We need the pivot for the swinging blade of a hand pipe shear. The user must be able to push it out to the back with a thumb and put it back without tools.

Take z from the blade's middle plane, positive to the front. The blade is 2.7 mm thick with a 6 mm bore. On each side a body half carries a 6 mm bore from 1.5 to 12.5 mm, where its outer face lies. A sprung catch slides across the front face. Its forked lip fills z = 12.7 to 14.3 mm, and its notch fits round a neck of 4 mm diameter. Toward the body the notch flares to 5.8 mm diameter, at 35 degrees to the pin's axis, to lead the pin in. An entering pin must push the lip aside by itself.

The blade loads the pin with up to 4.6 kN across, and the lock must bear 150 N endwise. The blade must not be able to snag on the pin as it is drawn. Grease, dust and some rain; 60,000 a year.

Across the pin the load is 4.6 kN in double shear. At 5.96 mm diameter the section is 27.9 mm², so the stress is 4,600 / (2 x 27.9) = 82 MPa. The blade's bore presses harder: 4,600 / (2.7 x 5.96) = 286 MPa. That calls for a hard skin over a tough core, so I use case-hardened 16MnCr5, ground and nickel plated.

The blank is cold headed. A 10 mm head, 2 mm thick, stops it on the back face. The front end stands 9 mm proud, so a thumb can start it, and ends in a 1.2 mm cone that pushes the catch aside.

A turned groove takes the lip. Its neck is 4 mm across and it runs from 12.7 to 15.2 mm, outside the loaded length. At 2.5 mm it leaves room above the lip, yet it is narrower than the 2.7 mm blade, which therefore cannot drop into it while the pin is drawn.

The model, in OpenSCAD:

```openscad
// Blade pin.

$fn = 96;

CHEEK_Z = 12.5;
BLADE_PIN_D = 6;
BLADE_PIN_R = (BLADE_PIN_D - 0.04) / 2;
GROOVE = [2, 12.7, 15.2];  // the groove takes the catch's lip on a coated body, and is narrower than the blade is thick
BLADE_PIN = [
    [4.6, -CHEEK_Z - 2],
    [5, -CHEEK_Z - 1.6],
    [5, -CHEEK_Z],
    [BLADE_PIN_R, -CHEEK_Z],
    [BLADE_PIN_R, 20.3],
    [2.4, 21.5]
];

r = GROOVE[0];
z0 = GROOVE[1];
z1 = GROOVE[2];

module pin() {
    rotate_extrude()
        polygon(concat(
            [[0, BLADE_PIN[0][1]]],
            BLADE_PIN,
            [[0, BLADE_PIN[len(BLADE_PIN) - 1][1]]]
        ));
}

module groove() {
    rotate_extrude()
        translate([r, z0])
            square([2, z1 - z0]);
}

difference() {
    pin();
    groove();
}
```
